- Closes the lower end of the drink vessel in a vacuum-insulated bottle.
- The vessel is a 304 tube, 66.0 mm outside and 0.4 mm thick. It comes down from above and must stop with its end 32 mm above the table. The joint is gas-tight and wetted.
- Load: 1.5 bar from the inside, vacuum outside.
- The outer wall around it has a 72.2 mm bore. Below a height of 24.5 mm, another cup's wall narrows that to 70.2 mm.
- Under it, that cup's floor is at 5.4 mm, with details up to 7.4 mm near the middle. Beyond a radius of 17 mm the floor rises, to about 12 mm at a radius of 32 mm. Nothing may touch; 2 mm clear is the least.
- Hot or cold drinks, 0 to 100 °C, and washing with a brush.
- Yearly need: 100,000.

The same 304 sheet as the tube, 0.4 mm, welds to it cleanly and stands the drink. The cup is blanked, drawn twice, restruck and trimmed.

Its floor bulges downward: flat to a radius of 7 mm at a height of 15 mm, then rising to the wall. Pressure from inside therefore pulls the dish in tension. Its underside stays over 7 mm above the details below it. An 8 mm radius leads into the wall, so a brush reaches the corner.

The top opens into a bell of 66 mm bore. The tube stands on the bell's shoulder, which sets its height, and its inside lies flush with the cup's wall. Between the tube's square end and the sloping shoulder, a groove about 0.6 mm high and 0.4 mm deep is open to the drink. The bell gives a 2 mm lap for a laser weld all round, which must run at the tube's end, to close the root of that groove and keep drink out of the lap. Above that the rim flares by 0.25 mm a side to lead the tube in. At the flare the cup is 67.3 mm across, still 2.4 mm clear of the outer wall.

The part in FreeCAD (millimetres):

```python
"""Liner bottom."""

import math

import FreeCAD as App
import Part
from FreeCAD import Vector

SHEET = 0.4  # one gauge of stainless tube and strip
STEP_H = 0.6  # height of the joggle that widens the wall into the bell
LINER_R = 33
FLOOR_Z, FLOOR_R, FLOOR_RISE = 15, 13, 7  # dished against the drink's pressure
LINER_FOOT_Z, BELL_H, FLARE, FLARE_H = 32, 2, 0.25, 1  # the liner stands on a shoulder in its bottom's bell, whose rim is flared
BELL_Z = LINER_FOOT_Z - SHEET / 3  # that shoulder's outer corner
LINER_BOTTOM = [
    (0, FLOOR_Z, 0),
    (FLOOR_R, FLOOR_Z, 35),
    (LINER_R, FLOOR_Z + FLOOR_RISE, 8),
    (LINER_R, BELL_Z - STEP_H, 0.2),
    (LINER_R + SHEET, BELL_Z, 0.8),
    (LINER_R + SHEET, LINER_FOOT_Z + BELL_H, 3),
    (LINER_R + SHEET + FLARE, LINER_FOOT_Z + BELL_H + FLARE_H, 3),
    (LINER_R + SHEET + FLARE, LINER_FOOT_Z + BELL_H + 2 * FLARE_H, 0),
]


def skin(rows):
    """The straight pieces of the line through the rows, cut back for its rounded corners."""
    points = [Vector(x, 0, z) for x, z, _ in rows]
    ways = [(b - a).normalize() for a, b in zip(points, points[1:])]
    cuts = [0.0]
    for row, before, after in zip(rows[1:-1], ways, ways[1:]):
        cuts.append(row[2] * math.tan(before.getAngle(after) / 2))
    cuts.append(0.0)
    return [
        (points[i] + way * cuts[i], points[i + 1] - way * cuts[i + 1])
        for i, way in enumerate(ways)
    ]


def rounded(pieces):
    """The edges of the straight pieces, joined by tangent arcs."""
    edges = [Part.makeLine(*pieces[0])]
    for (before, a), (b, after) in zip(pieces, pieces[1:]):
        way = (a - before).normalize()
        chord = (b - a).normalize()
        middle = a + (way + chord) * (a.distanceToPoint(b) / 2 / (1 + way.dot(chord)))
        edges.append(Part.Arc(a, middle, b).toShape())
        edges.append(Part.makeLine(b, after))
    return edges


outer = skin(LINER_BOTTOM)
inner = []  # one sheet to the left of the outer line
for start, end in outer:
    way = (end - start).normalize()
    across = Vector(-way.z, 0, way.x) * SHEET
    inner.append((start + across, end + across))

# up the outside
edges = rounded(outer)

# over the rim and back down the inside
edges.append(Part.makeLine(outer[-1][1], inner[-1][1]))
edges += rounded([(end, start) for start, end in reversed(inner)])
edges.append(Part.makeLine(inner[0][0], outer[0][0]))

profile = Part.Face(Part.Wire(edges))
result = profile.revolve(Vector(0, 0, 0), Vector(0, 0, 1), 360)
Part.show(result)
```
